This sliding jaw carries an exchangeable top jaw; 3,000 a year. Sole is z = 0; x runs from the chuck's centre, jaw open. It moves 1.85 mm inward.
- Guideway: 44 x 12 mm, neck 30 mm, x = 40 to 86. Its floor is the front body's out to x = 73, and a land of the housing beyond. The jaw enters through an 80 mm bore.
- Wedge: T-slot 9 mm high, 40 mm wide over its round ends, mouth 11.5 mm, lips to 17.5 mm from its floor. The floor is at x = 15 at z = 19.5, 10 degrees outward going down. It spans z = -6 to 19.5 and drops 10.5 mm to close.
- Cover: underside z = 20, out to x = 35.
- Top jaw: serration 1.5 mm x 60 degrees, pitch line z = 26; 12 mm slot. Its T-nut, 15.8 mm wide with a 7.5 mm foot, pulls up at z = 17 with 56 kN; inmost screw x = 46.5.
- Grip: 12.2 kN at z = 44; hooks 13.8 kN.
- Grease: on one wing at x = 60, y = 19.

Sole, wings and head slide under load while the core takes bending, so I mill it from 16MnCr5 bar, case harden it and grind sole, wings, neck, T-slot and head. No wheel of ours enters a 1.5 mm vee. The teeth are milled and become the datum for grinding.

Wings are 42.5 x 11.95 mm and the neck 29.95 mm. The head is 26 mm wide on an 11 mm neck with 1.5 mm fillets. It reaches 10.5 mm below the sole, a whole wedge stroke, so the hooks still bear on 18 mm when closed, at about 70 MPa.

The T-slot runs in from the outer end to a round end centred at x = 46.5, under lips 8.35 mm thick at the tooth roots. The inner end steps down to z = 19.5 to pass under the cover. Grooves and small holes lead grease from one wing across the sole to the other wing, and through a 4 mm gallery to the hooks.

The part in CadQuery (millimetres):

```python
"""Master jaw. Wings for the guideway, a head for the wedge, teeth and a T-slot for the top jaw."""

from math import cos, radians, sin, tan
import cadquery as cq

STROKE = 10.5  # of the piston
WEDGE_ANGLE = 10
SLOPE = tan(radians(WEDGE_ANGLE))
PLAY = 0.05  # running fits; it comes off the inner piece
EDGE = 0.5  # edge breaks and lead-ins
DRILL_POINT = 140
GUIDE_Z = 69  # floor of the jaw slots
FRONT_T = 23
SLOT_H = 12
NECK_W = 30
NIPPLE_AT = (60, 20.5)
COVER_SEAT = 3
COVER_Z = GUIDE_Z + FRONT_T - COVER_SEAT
WEDGE_L = 25.5
WEDGE_Z = COVER_Z - 0.5 - WEDGE_L
TRACK_R = 15  # floor of the inclined T-slots, at the wedge's front
TRACK_H = 9
LIP_TOP = 17.5
TOOTH_PITCH, TOOTH_ANGLE, TOOTH_LAND = 1.5, 60, 0.25
TOOTH_ROOT = TOOTH_PITCH / 4 / tan(radians(TOOTH_ANGLE / 2))  # below the pitch line
TOOTH_TIP = TOOTH_ROOT - TOOTH_LAND / 2 / tan(radians(TOOTH_ANGLE / 2))  # above it
MASTER_H = 26  # to the pitch line
MASTER_END, END_FLAT, END_BEVEL = 87, 28, 1.8
WING_W, WING_LEAD, NECK_LEAD = 42.5, 4, 1
RELIEF_H, RELIEF_DEPTH = 1.3, 0.5  # grinding relief above each wing
MASTER_TEETH = 33
MASTER_STEP = MASTER_END - MASTER_TEETH * TOOTH_PITCH
HEAD_H, HEAD_DROP = WEDGE_Z + WEDGE_L - GUIDE_Z, STROKE
HEAD_W, HEAD_NECK, HEAD_PLAY, HEAD_LEAD, HEAD_FILLET = 26, 11, 0.06, 1, 1.5
HEAD_FACE, HEAD_HOOK, JAW_FACE = HEAD_PLAY / 2, TRACK_H - HEAD_PLAY / 2, LIP_TOP + 0.5  # from the floor of the wedge's T-slot
HEAD_BACK, BACK_FILLET = 29.5, 3  # behind the sole; it meets the wedge's bore before a jaw can leave the body
TEE_W, TEE_UNDERCUT, TEE_FLOOR, TEE_ROOF, TEE_CHAMFER = 12, 16, 8, 17, 1.8
TEE_END = 46.5  # centre of the slot's round end
GREASE_D, GREASE_BALL, GREASE_DEPTH = 2, 2.5, 0.8  # holes, and round-bottomed grooves
GREASE_X, WING_GROOVE_Y = NIPPLE_AT[0], 18.1
WING_GROOVE, SOLE_GROOVE = (42, 78), (45, 68)  # from and to
GALLERY_D, GALLERY_Z, HOOK_FEED_Y = 4, 4, 10  # from the sole's groove to the head; the wedge covers this height all through the stroke
CROSS_GROOVES = (GREASE_X, WING_GROOVE[1])  # across the sole: over the slot's floor, and over the housing's land
WING_HOLES = [(x, side * WING_GROOVE_Y) for x in CROSS_GROOVES for side in (1, -1)]


def polar(r, angle):
    return (r * cos(radians(angle)), r * sin(radians(angle)))


def point_length(d, angle=DRILL_POINT):
    """The length of a drill's cone."""
    return d / 2 / tan(radians(angle / 2))


def track_x(z, across):
    """On a master jaw, at height z: the x of the plane that lies `across` outside the floor of the wedge's T-slot."""
    return TRACK_R + (HEAD_H - z) * SLOPE + across / cos(radians(WEDGE_ANGLE))


def track_plane(front):
    """Square to a T-slot of the wedge, whose front is at that z: x runs across the slot's floor, y outward from it."""
    return cq.Plane(origin=(TRACK_R, 0, front), xDir=(0, 1, 0), normal=(SLOPE, 0, -1))


def head_face():
    """The inner face of a master jaw's head as (x, z), from its lead-in."""
    knee = HEAD_LEAD - HEAD_DROP
    x = track_x(knee, HEAD_FACE)
    return [(x + HEAD_LEAD, -HEAD_DROP), (x, knee), (track_x(HEAD_H, HEAD_FACE), HEAD_H)]


def master_end():
    """Half of a master jaw's outer end as (x, y), from the wing's corner."""
    return [(MASTER_END - END_BEVEL, WING_W / 2), (MASTER_END, END_FLAT / 2)]


def wing_lead():
    """The ends of the chamfer mill's path along a wing's outer end, 1 mm off the edge; it stops short of the neck."""
    corner, flat = (cq.Vector(x, y, 0) for x, y in master_end())
    along = (flat - corner).normalized()
    return [corner + along * run + cq.Vector(-along.y, along.x, 0) for run in (-1, WING_LEAD)]


def grease_grooves():
    """The ball's centre at both ends of each groove of a master jaw: on the wings, in the sole, and across the head's face."""
    lift = GREASE_BALL / 2 - GREASE_DEPTH
    wings = [[(x, side * WING_GROOVE_Y, SLOT_H - PLAY + lift) for x in WING_GROOVE] for side in (1, -1)]
    across = [[(x, side * WING_GROOVE_Y, -lift) for side in (1, -1)] for x in CROSS_GROOVES]
    sole = [*across, [(x, 0, -lift) for x in SOLE_GROOVE]]
    head = [[(track_x(GALLERY_Z, HEAD_FACE - lift), side * HOOK_FEED_Y, GALLERY_Z) for side in (1, -1)]]
    return wings, sole, head


def mirrored(half):
    """A symmetric outline from its (y, z) half."""
    return [*half, *[(-y, z) for y, z in reversed(half)]]


def ball_groove(start, end):
    """The room that a ball mill sweeps between two points of one height."""
    run = cq.Vector(*end) - cq.Vector(*start)
    length, r = run.Length, GREASE_BALL / 2
    x, y = polar(r, 45)
    return (
        cq.Workplane(cq.Plane(origin=start, xDir=run, normal=(0, 0, 1)))
        .moveTo(-r, 0)
        .threePointArc((-x, y), (0, r))
        .lineTo(length, r)
        .threePointArc((length + x, y), (length + r, 0))
        .close()
        .revolve(360, (0, 0, 0), (1, 0, 0))
    )


def serration(first, count, pitch_z):
    """The vee grooves of a jaw as one (x, z) outline, from x = first inward, joined above the teeth."""
    half = TOOTH_PITCH / 2 - TOOTH_LAND / 4
    rise = half / tan(radians(TOOTH_ANGLE / 2))
    root = pitch_z - TOOTH_ROOT
    vees = [(first - k * TOOTH_PITCH + x, root + z)
            for k in range(count) for x, z in ((half, rise), (0, 0), (-half, rise))]
    return [(vees[0][0], root + 2 * rise), *vees, (vees[-1][0], root + 2 * rise)]


wing, neck, wing_h, top = WING_W / 2, (NECK_W - PLAY) / 2, SLOT_H - PLAY, MASTER_H + TOOTH_TIP
inner, ear = track_x(HEAD_H, JAW_FACE - 1), HEAD_W / 2

jaw = (
    cq.Workplane("YZ", origin=(inner, 0, 0))
    .polyline(mirrored([
        (wing - EDGE, 0), (wing, EDGE), (wing, wing_h - EDGE), (wing - EDGE, wing_h), (neck - RELIEF_DEPTH, wing_h),
        (neck - RELIEF_DEPTH, wing_h + RELIEF_H), (neck, wing_h + RELIEF_H), (neck, top)]))
    .close()
    .extrude(MASTER_END - inner)
)
for side in (1, -1):
    bevel = [(x, side * y) for x, y in (*master_end(), (MASTER_END, wing))]
    jaw = jaw.cut(cq.Workplane("XY").polyline(bevel).close().extrude(top))

# Sole, wing tops and neck lead into the guideway at the outer end
jaw = jaw.faces("<Z").edges().filter(lambda e: e.Center().x > MASTER_END - END_BEVEL).chamfer(EDGE)
start, end = wing_lead()
middle, run = (start + end) * 0.5, end - start
for side in (1, -1):
    path = cq.Plane(origin=(middle.x, side * middle.y, wing_h - 2 * EDGE), xDir=(run.x, side * run.y, 0), normal=(0, 0, 1))
    mill_d = 2 * (1 + EDGE)
    jaw = jaw.cut(
        cq.Workplane(path).slot2D(run.Length + mill_d, mill_d).extrude(4 * EDGE).faces("<Z").chamfer(2 * EDGE)
    )
    jaw = jaw.cut(
        cq.Workplane("XY", origin=(MASTER_END, side * (END_FLAT / 2 + NECK_LEAD), wing_h))
        .polygon(4, 2 * NECK_LEAD)
        .extrude(top)
    )

# Ledge that passes under the front cover
jaw = jaw.cut(
    cq.Workplane("XY", origin=(0, 0, HEAD_H)).box(MASTER_STEP, WING_W, top, centered=(False, True, False))
)

# Inclined head, and a round-cornered groove for a lip of the wedge on each side of its neck
head = (
    cq.Workplane("XZ")
    .polyline([*reversed(head_face()), (HEAD_BACK - HEAD_LEAD, -HEAD_DROP), (HEAD_BACK, HEAD_LEAD - HEAD_DROP), (HEAD_BACK, 0),
               (MASTER_STEP, 0), (MASTER_STEP, HEAD_H)])
    .close()
    .extrude(ear, both=True)
    .edges(cq.selectors.NearestToPointSelector((HEAD_BACK, 0, 0)))
    .fillet(BACK_FILLET)
)
jaw = jaw.union(head)
lips = (
    cq.Sketch()
    .push([(side * (HEAD_NECK / 2 + wing), (HEAD_HOOK + JAW_FACE) / 2) for side in (1, -1)])
    .rect(WING_W, JAW_FACE - HEAD_HOOK)
    .reset()
    .vertices()
    .fillet(HEAD_FILLET)
)
jaw = jaw.cut(cq.Workplane(track_plane(HEAD_H)).placeSketch(lips).extrude(2 * HEAD_H, both=True))
jaw = jaw.cut(
    cq.Workplane(track_plane(HEAD_H))
    .pushPoints([(ear, HEAD_FACE), (-ear, HEAD_FACE)])
    .polygon(4, 2 * HEAD_LEAD)
    .extrude(2 * HEAD_H, both=True)
)

# Grease ways
for grooves in grease_grooves():
    jaw = jaw.newObject([jaw.val().cut(*[ball_groove(*ends).val() for ends in grooves])]).clean()
jaw = jaw.cut(cq.Workplane("XY").pushPoints(WING_HOLES).circle(GREASE_D / 2).extrude(SLOT_H))
jaw = jaw.cut(cq.Workplane("XY").center(SOLE_GROOVE[0], 0).circle(GREASE_D / 2).extrude(GALLERY_Z))
gallery_l = SOLE_GROOVE[0] + GREASE_D
jaw = jaw.cut(
    cq.Workplane("XZ", origin=(0, 0, GALLERY_Z))
    .polyline([(0, 0), (0, GALLERY_D / 2), (gallery_l, GALLERY_D / 2), (gallery_l + point_length(GALLERY_D), 0)])
    .close()
    .revolve(360, (0, 0, 0), (1, 0, 0))
)
jaw = jaw.cut(
    cq.Workplane("YZ")
    .pushPoints([(HOOK_FEED_Y, GALLERY_Z), (-HOOK_FEED_Y, GALLERY_Z)])
    .circle(GREASE_D / 2)
    .extrude(HEAD_BACK)
)

# T-slot, open at the outer end
tee = [(TEE_UNDERCUT / 2 - TEE_CHAMFER, TEE_FLOOR), (TEE_UNDERCUT / 2, TEE_FLOOR + TEE_CHAMFER), (TEE_UNDERCUT / 2, TEE_ROOF),
       (TEE_W / 2, TEE_ROOF), (TEE_W / 2, top + 1)]
tee_plane = cq.Workplane("YZ", origin=(TEE_END, 0, 0))
jaw = jaw.cut(tee_plane.polyline(mirrored(tee)).close().extrude(MASTER_END))
jaw = jaw.cut(
    cq.Workplane("YZ", origin=(TEE_END, 0, 0))
    .polyline([(0, TEE_FLOOR), *tee, (0, top + 1)])
    .close()
    .revolve(180, (0, 0, 0), (0, 1, 0))
)
jaw = jaw.cut(
    cq.Workplane("XZ").polyline(serration(MASTER_END, MASTER_TEETH + 1, MASTER_H)).close().extrude(wing, both=True)
)

result = jaw
```
